The upper doors of a guarded machine are shallow sheet-steel trays, 969 mm high and 25 mm deep, too limp along their free edge. A member inside that edge must stiffen each one; 400 are needed a year, for left and right doors alike. From mid-height upward, a guard lock's tongue is held at 87.5 mm by two M4 screws, 24 mm apart, on the side away from the door's edge. A magnetic catch with an M4 stud sits at 470 mm and faces into the machine, where it shuts against a fixed steel stop. If somebody pulls the locked door's lower corner with 200 N, it should bend open by less than 10 mm, beyond the lock's own play. The member is joined to the door's 1.5 mm face before painting.

The edge must resist bending and twisting within a tray 25 mm deep. A closed section does both, so I saw 20 × 20 × 2 mm box tube in S235 to 960 mm. That leaves 3 mm at each end inside the door's flanges, and the tube welds flat to the door's face.

The tongue holds the tube but lets it turn, so the head bears on the stop at the catch, 382.5 mm higher. Taken alone, the tube's foot then bends out by 200 × 567.5² × (567.5 + 382.5) / (3 × 210,000 × 7,280) = 13.3 mm, which is too much. The stress is 156 MPa, against a yield of 235. The door's own folds are needed too: its 25 mm edge flange and a 26 mm strip of face add about 4,400 mm⁴, even if each bends about its own axis. Together they bend 13.3 × 7,280 / 11,680 = 8.3 mm, within the 10 allowed.

The tongue's M4 threads go through both side walls, at 75.5 and 99.5 mm above the middle. One tube then serves left and right doors. These walls lie near the neutral axis in an outward pull, where holes cost little strength. The catch's thread is in the inner wall only, 10 mm from the top end.

The part in build123d (millimetres):

```python
"""Door stiffener. Keeps the leaf from twisting; it carries the catch at its head, and the lock's tongue above its middle, on either side."""

from build123d import *

STIFFENER, THIN_WALL = (20, 20, 960), 2  # a closed section along the free edge of each upper door
CATCH_RISE = 470
TONGUE_RISE = 87.5
TONGUE_SCREWS = 24
ORIGIN = [(0, 0)]
CUT = Mode.SUBTRACT
STANDING = (Align.CENTER, Align.CENTER, Align.MIN)


def pair(x=0, y=0, at=(0, 0)):
    return [(at[0] + i * x / 2, at[1] + i * y / 2) for i in (-1, 1)]


def block(size, z0, z1, at=ORIGIN, r=0, mode=Mode.ADD, on=Plane.XY):
    """Extrudes a rectangle with corners of radius r at each point."""
    with BuildSketch(on.offset(z0)) as plan:
        with Locations(*at):
            RectangleRounded(size[0], size[1], r) if r else Rectangle(size[0], size[1])
    extrude(plan.sketch, z1 - z0, dir=on.z_dir, mode=mode)


def boss(d, z0, z1, at=ORIGIN, mode=Mode.ADD, on=Plane.XY):
    with Locations(*[on.location * Pos(x, y, min(z0, z1)) for x, y in at]):
        Cylinder(d / 2, abs(z1 - z0), align=STANDING, mode=mode)


def hole(d, z0, z1, at=ORIGIN, on=Plane.XY):
    boss(d, z0, z1, at, CUT, on)


def box_tube(size, wall, z0, z1, r=0):
    r = r or 1.5 * wall
    block(size, z0, z1, r=r)
    block((size[0] - 2 * wall, size[1] - 2 * wall), z0, z1, r=r - wall, mode=CUT)


TUBE_TOP = Plane.ZX  # toward the wall that faces into the machine: along the tube, across it, inward
TONGUE_TAPS, CATCH_AT = pair(TONGUE_SCREWS, 0, (TONGUE_RISE, 0)), (CATCH_RISE, 0)
TUBE_SIDE = Plane.ZY

with BuildPart() as tube:
    box_tube(STIFFENER, THIN_WALL, -STIFFENER[2] / 2, STIFFENER[2] / 2)
    hole(4, 0, STIFFENER[1], [CATCH_AT], TUBE_TOP)
    hole(4, -STIFFENER[0], STIFFENER[0], TONGUE_TAPS, TUBE_SIDE)

result = tube.part
```
